- One of two side members under a rover's deck. It ties the deck plate, its cross members and the box above to the chassis.
- Distances run from the front end of the 660 long, 4 thick deck plate that lies on top.
- Underneath: a chassis rail 20 wide, from 88 to 558, with M5 threads at 223, 373 and 528. Screws reach them from above the plate.
- On the plate: two posts with M5 threads in their feet, at 133 and 598.
- Inner side: three 20 × 20 cross members butt at 28, 183 and 650, with M5 threads in their ends.
- Brackets on the plate need M4 fixings at 102, 400 and 466.
- Bending where the rail ends, at 88: about 10 N m, from an arm digging ahead.
- Needed: 2 a year.

This bar is mostly a row of joints, so I saw it from 20 × 20 slotted profile in aluminium 6063-T6 and anodise it. The top slot takes nuts for the three M4 brackets without further machining.

It is 660 mm long, as the plate is. With a section modulus of about 710 mm³, 10 N m gives 14 MPa at the rail's end.

Three plain 5.5 mm holes pass the deck's screws down to the rail. The posts are screwed from below. At 133 the rail lies right under the bar, so the head must vanish: a 9.5 mm counterbore, 6.1 deep, reaches the slot's floor and swallows a 5 mm high M5 head. The same counterbore, from the outer side, serves the three screws into the cross members.

The model, in CadQuery:

```python
"""Deck bar left, along z from its front end; x points up, and y to the outer side."""

import math
import cadquery as cq

CLEAR = {5: 5.5}  # clearance holes
PROFILE = {20: (6.2, 1.6, 11, 6.1, 1.5, 4.2, 1.5)}  # 20 x 20 slot 6
SMALL = 20
DECK_X = (-323, 337)
DECK_CROSS_X, DECK_SCREW_X = (-295, -140, 327), (-100, 50, 205)
POST_X = (-190, 275)


def groove(size, mouth):
    """The outline of the slot that looks along x, up to that distance from the bar's axis."""
    slot, lip, wide, deep, web, _, _ = PROFILE[size]
    half, slant = size / 2, web / math.sqrt(2)
    side = [(mouth, slot / 2), (half - lip, slot / 2), (half - lip, wide / 2), (wide / 2 + slant, wide / 2), (half - deep, half - deep - slant)]
    return side + [(x, -y) for x, y in side[::-1]]


COUNTERBORE = {5: 9.5}

size, length, screw = SMALL, DECK_X[1] - DECK_X[0], 5
deep = PROFILE[size][3]
core, corner = PROFILE[size][5:]

bar = cq.Workplane("XY").rect(size, size).extrude(length).edges("|Z").fillet(corner)
slot = cq.Workplane("XY").polyline(groove(size, size / 2 + 1)).close().extrude(length)
for angle in (0, 90, 180, 270):
    bar = bar.cut(slot.rotate((0, 0, 0), (0, 0, 1), angle))
bar = bar.cut(cq.Workplane("XY").circle(core / 2).extrude(length))

# Screws from below into the posts, from above into the rail, from outside into the cross bars
bar = (
    bar.copyWorkplane(cq.Workplane("ZY", origin=(-size / 2, 0, 0)))
    .pushPoints([(x - DECK_X[0], 0) for x in POST_X])
    .cboreHole(CLEAR[screw], COUNTERBORE[screw], deep, size)
)
bar = (
    bar.copyWorkplane(cq.Workplane("YZ", origin=(size / 2, 0, 0)))
    .pushPoints([(0, x - DECK_X[0]) for x in DECK_SCREW_X])
    .hole(CLEAR[screw], size)
)
bar = (
    bar.copyWorkplane(cq.Workplane("ZX", origin=(0, size / 2, 0)))
    .pushPoints([(x - DECK_X[0], 0) for x in DECK_CROSS_X])
    .cboreHole(CLEAR[screw], COUNTERBORE[screw], deep, size)
)

result = bar
```
